On a bolting rig, 15.2 mm steel strand leaves the front of the carrier inside a 40 mm guide hose. This part is the front and top of the guard round that exit. Take the top front edge of the jack-beam housing as datum: the hose runs level and straight forward, 265 mm above it, and the housing reaches 250 mm back. The hose begins 10 mm behind the datum, hangs down to the floor ahead of the bumper, and has no clamp at this end. Two 6 mm side plates, 230 mm apart and centred on the hose, will be cut to follow this part. The strand comes in from behind. The bumper's flange begins 170 mm ahead of the datum. Rubble falls on the guard, and wet dirt comes in with the strand. Twenty are needed a year.

One strip of 6 mm S235, laser-cut and folded twice, gives the front wall, a sloping shoulder and the top, with no weld between them. It is 230 mm wide, to fit between the side plates.

The front wall stands 110 mm ahead of the datum, 60 mm short of the bumper's flange. That leaves 104 mm open between the wall and the housing, where dirt drops out. The shoulder turns through 38° and 52°, so rubble slides off where a square corner would take the blow. The inside bend radius is 12 mm, twice the thickness. The top lies 585 mm up, and the rear stays open for the strand.

A 60 mm hole on the hose's line leaves 10 mm all round the hose, but the hole alone doesn't hold it: the hose's weight lays it on the cut edge, where it chafes, and a pull of 120 mm draws its end out of the guard. So the wall has four 9 mm holes on a 90 mm circle round the hose's hole, for M8 bolts and a split flanged clamp that grips the hose and keeps it central. The hose has no such clamp yet: it must be bought and fitted with the guard, and until then the hose still chafes and can be drawn out.

The model, in CadQuery:

```python
"""Strand guide box.

x runs forward, y up and z across, from the left side plate's inner face; the datum edge is at x = 2910, y = 725.
"""

import cadquery as cq

GUIDE_BOX = [(3020, 725), (3020, 1130), (2880, 1310), (2690, 1310), (2690, 725)]
t = 6
length = 230
r = 2 * t  # inside radius of the bends

# the upright edges at the sheet's two bends
bends = cq.selectors.BoxSelector((2800, 1100, 1), (3030, 1320, length - 1))

outside = cq.Workplane("XY").polyline(GUIDE_BOX).close().extrude(length).edges(bends).fillet(r + t)

# the hollow runs out past the open back and bottom
inside = (
    cq.Workplane("XY")
    .polyline([(3020, 725 - 2 * t), (3020, 1130), (2880, 1310), (2690 - 2 * t, 1310), (2690 - 2 * t, 725 - 2 * t)])
    .close()
    .offset2D(-t)
    .extrude(length)
    .edges(bends)
    .fillet(r)
)

hose = cq.Workplane("YZ", origin=(3017, 990, 115))
hole = hose.circle(60 / 2).extrude(1.5 * t, both=True)
bolts = hose.polarArray(45, 45, 360, 4).circle(9 / 2).extrude(1.5 * t, both=True)  # M8 bolts of the hose's clamp

result = outside.cut(inside).cut(hole).cut(bolts)
```
